This panel faces the operator of an indoor 35 kV breaker. It shows two flags and a counter, lets two buttons and the charging handle through, and keeps fingers off the gears. Sizes in mm: out from the cover's front face, sideways from its centre line, up from the mounting face.

- Cover: 304 x 377; opening 220 wide, 34 to 346 up; 4 mm holes at ±105, 24 and 356 up.
- Buttons: 25 x 28, at ±21, 292 up.
- Flags: at -79, 290 and 222 up, 7 out at most. Counter: 145 up, 8 out. Panes: 32 x 24 x 1.
- Handle: at +65; lever 10 thick, grip 16 wide. Its axis is 39.5 behind and 73 up. At rest an elbow lies 34 from the axis, 44 degrees up; the lever then rises at 80 degrees to 243 up. It swings out 52 degrees. The cover, with this panel on it, goes on from the front over the handle at rest.
- Behind the cover there, 10 are free; then a steel guard covers the handle's opening from 176 to 250 up.

1,000 a year.

With this many openings and a recess, one ABS moulding replaces several fitted pieces. The V0 grade resists flame. The face is 2.5 mm thick, and the sides lean 5 degrees to leave the mould.

The rim, 242 x 352 mm, laps the cover's opening by 11 mm at the sides and 20 mm above and below. Four bosses take screws from behind, so none can be undone from the aisle. At 12 mm deep, the panes cemented behind the face clear the counter by 0.5 mm.

The handle stands in a well 24 mm wide. Its floor reaches 9 mm behind the cover's face, within the 10 mm free, and with the guard behind it shuts off the gears, whether the handle is at rest or swung out. The floor's opening follows the handle: 11 mm wide for the lever, 17.5 mm where the grip passes.

The opening is 11 mm wide as far as 190 up, because the swung-out handle leaves it free from 77 up to the guard at 176; at 17.5 mm wide, it would let a 12 mm finger through there. Above 190 it is 17.5 mm wide, so that the cover passes over the grip; there the guard closes it.

This is asked of the handle's designer: the grip begins at 197 up, where it stays in front of the floor, and its pins move up with it. That leaves 46 mm of grip, and below it the lever is bare. A grip that reached down into the narrow opening would jam there, and the cover would not go on.

Button openings leave at least 0.75 mm all round. The sight openings, 24 mm wide, are smaller than the panes, which gives 4 mm at each side for cement. Shallow grooves divide the face into panels.

The model, in CadQuery:

```python
"""Fascia. x runs sideways from the centre line, y up from the fascia's middle, 190 above the mounting face; z runs out from the cover's front face, on which the rim lies."""

import cadquery as cq

CAB_H = 380
FASCIA_W, FASCIA_H, FASCIA_DEPTH, FASCIA_WALL, FASCIA_R, FASCIA_Z = 242, 352, 12, 2.5, 4, CAB_H / 2
FASCIA_LAND = 2
FASCIA_SCREWS = [(y, z) for y in (-105, 105) for z in (24, 356)]
FLAG_Y = -79
POSITION_Z = 290
CHARGE_Z = 222
COUNTER_Z = 145
SIGHT_W = 24
SIGHT_H = 16
COUNTER_SIGHT_H = 10
BUTTON_Y = 21
BUTTON_Z = 292
BUTTON_W = 25
BUTTON_H = 28
HANDLE_Y, SLOT_W, SLOT_Z, SLOT_DEPTH = 65, 24, (47, 254), 21
WELL_WALL, LEVER_GATE, GRIP_GATE = 2, (11, 58), (17.5, 190, 246)  # the gates are the opening in the well's floor: widths and heights; it is wide enough for a finger only in front of the guard


def rounded(width, height, radius):
    return cq.Sketch().rect(width, height).vertices().fillet(radius)


def level(part, z):
    """The edges that lie in that plane."""
    return part.edges().filter(lambda e: abs(e.Center().z - z) < 0.005)


face, back = (cq.Workplane("XY", origin=(0, -FASCIA_Z, z)) for z in (FASCIA_DEPTH, FASCIA_DEPTH - FASCIA_WALL))
slot, slot_l = (HANDLE_Y, sum(SLOT_Z) / 2), SLOT_Z[1] - SLOT_Z[0]

outline = rounded(FASCIA_W, FASCIA_H, FASCIA_R)
fascia = cq.Workplane("XY").placeSketch(outline).extrude(FASCIA_LAND)
fascia = fascia.union(
    cq.Workplane("XY", origin=(0, 0, FASCIA_LAND))
    .placeSketch(outline)
    .extrude(FASCIA_DEPTH - FASCIA_LAND, taper=5)
)
fascia = fascia.faces(">Z").edges().fillet(2)
fascia = fascia.cut(
    cq.Workplane("XY")
    .placeSketch(rounded(FASCIA_W - 2 * FASCIA_WALL, FASCIA_H - 2 * FASCIA_WALL, FASCIA_R - FASCIA_WALL))
    .extrude(FASCIA_DEPTH - FASCIA_WALL, taper=5)
)

screws = cq.Workplane("XY").pushPoints([(y, z - FASCIA_Z) for y, z in FASCIA_SCREWS])
boss = cq.Solid.makeCone(3.5, 3.7, FASCIA_DEPTH - FASCIA_WALL)
fascia = fascia.union(screws.eachpoint(lambda loc: boss.moved(loc)))
fascia = fascia.cut(screws.circle(1.4).extrude(FASCIA_DEPTH - FASCIA_WALL))

# the handle's well
fascia = fascia.union(
    back.pushPoints([slot])
    .slot2D(slot_l + 2 * WELL_WALL, SLOT_W + 2 * WELL_WALL, 90)
    .extrude(-(SLOT_DEPTH - FASCIA_WALL), taper=1)
)
fascia = level(fascia, FASCIA_DEPTH - FASCIA_WALL).fillet(0.6)
fascia = fascia.cut(
    face.pushPoints([slot]).slot2D(slot_l, SLOT_W, 90).extrude(-(SLOT_DEPTH - WELL_WALL), taper=1)
)
fascia = level(fascia, FASCIA_DEPTH - SLOT_DEPTH + WELL_WALL).fillet(0.8)
fascia = level(fascia, FASCIA_DEPTH - SLOT_DEPTH).fillet(WELL_WALL + 0.8)
for width, low, high in ((*LEVER_GATE, GRIP_GATE[2] - 20), GRIP_GATE):
    fascia = fascia.cut(
        face.pushPoints([(HANDLE_Y, (low + high) / 2)])
        .placeSketch(rounded(width, high - low, 3))
        .extrude(-SLOT_DEPTH)
    )

for points, window in (
    ([(-BUTTON_Y, BUTTON_Z), (BUTTON_Y, BUTTON_Z)], rounded(BUTTON_W + 1.5, BUTTON_H + 1.5, 2.5)),
    ([(FLAG_Y, POSITION_Z), (FLAG_Y, CHARGE_Z)], rounded(SIGHT_W, SIGHT_H, 1)),
    ([(FLAG_Y, COUNTER_Z)], rounded(SIGHT_W, COUNTER_SIGHT_H, 1)),
):
    fascia = fascia.cut(face.pushPoints(points).placeSketch(window).extrude(-FASCIA_WALL, taper=1))

# seams between its panels
for z, half in ((320, FASCIA_W / 2), (38, 98), (24, 98)):
    fascia = fascia.cut(face.pushPoints([(0, z)]).rect(2 * half, 1).extrude(-0.5))
for y, low in ((-98, 23.5), (-36, 38), (36, 38), (98, 23.5)):
    fascia = fascia.cut(face.pushPoints([(y, (low + 320) / 2)]).rect(1, 320 - low).extrude(-0.5))

result = fascia
```
